Twelve leads enter the open end of a drone's boom, and something must hold them there so that a tug or vibration doesn't reach their plugs. The boom is an eight-sided tube, 32 mm wide and 47 mm high inside, with its corners cut off by 9.1 mm. Measured from its axis, eight supply leads of 3.2 mm lie in pairs, 10 and 13.5 mm up, at 5.4 and 12.6 mm to either side. Four signal leads of 2 mm are stacked on the centre line from 13.5 to 20.1 mm up. All have their plugs on before they are laid in. 150 a year.

Plugs can't be threaded through small holes, so the leads have to go in from the side. I cut five slots that are open at the top: four of 3.2 mm, each for two supply leads, and one of 2 mm for the stack of signal leads. Each slot is as wide as its lead and ends in a round at the lowest one.

The grip comes from the boom. The outline is 1.2 mm larger than the tube's inside on every side, so pushing the grommet home squeezes the strips between the slots against the supply leads and the lowest signal lead. That calls for a soft material, and foam also spares the insulation. A 6 mm sheet, cut by laser, gives the outline and the narrow slots without a tool.

The grommet alone doesn't stop a tug. Across the supply leads, 19.6 mm of foam is squeezed by 2.4 mm, or 12%, and soft foam then presses with some 0.02 N/mm². At a friction of 0.5 that holds a supply lead with 0.02 × 3.2 × 6 × 2 × 0.5 = 0.4 N, where a hand easily pulls 20 N. The three upper signal leads are hardly gripped at all, because the supply slots beside them are empty above 15.1 mm and close up first. So I ask the boom's designer for four 4 mm holes with rounded edges, two in each side wall, 30 mm from the boom's end and 2 and 11 mm above its axis. Through each pair goes a 2.5 mm cable tie, which draws four supply leads and two signal leads against the wall, two abreast, with the signal leads next to the tie. Drawn to 30 N, it presses them with some 60 N, or 30 N a lead, and at the same friction holds each with 30 × 2 × 0.5 = 30 N. The ties take the tug; they are closed before the grommet is pushed in, which then only steadies the leads. The model below draws only the grommet.

The part in build123d (millimetres):

```python
"""Loom grommet. Foam in the mouth of an inner boom. The leads are laid into its slots from outside, and gripped when the boom squeezes it.
It only steadies them: two cable ties through the boom's side walls, behind it, take a tug.
Drawn lying flat, with the origin on the boom's axis: Y is up in the boom, and Z runs along it."""

import math
from build123d import *

BOOM_W, BOOM_H, BOOM_FLAT, BOOM_R = 35, 50, 10, 3
BOOM_WALL = 1.5
ESC_POLES = (5.4, 12.6)
POWER_WIRE = 3.2
SIGNAL_WIRE = 2
LOOM_LEVELS = (13.5, 10)
SIGNAL_LEVELS = (20.1, 17.9, 15.7, 13.5)  # heights of the signal leads above the boom's axis
FOAM_T, FOAM_GRIP = 6, 1.2
BOTH = (1, -1)


def octagon(width, height, flat, radius=0):
    with BuildSketch() as section:
        Rectangle(width, height)
        chamfer(section.vertices(), flat)
        if radius:
            fillet(section.vertices(), radius)
    return section.sketch


def boom_section(inset=0, radius=None):
    return octagon(BOOM_W - 2 * inset, BOOM_H - 2 * inset, BOOM_FLAT - inset * (2 - math.sqrt(2)), radius or BOOM_R - inset)


slots = [(0, SIGNAL_LEVELS[-1], SIGNAL_WIRE), *[(s * y, LOOM_LEVELS[-1], POWER_WIRE) for y in ESC_POLES for s in BOTH]]
with BuildPart() as grommet:
    with BuildSketch():
        add(boom_section(BOOM_WALL - FOAM_GRIP))
        for y, z, d in slots:
            with Locations((y, z + BOOM_H / 2)):
                SlotCenterToCenter(BOOM_H, d, rotation=90, mode=Mode.SUBTRACT)
    extrude(amount=FOAM_T)

result = grommet.part
```
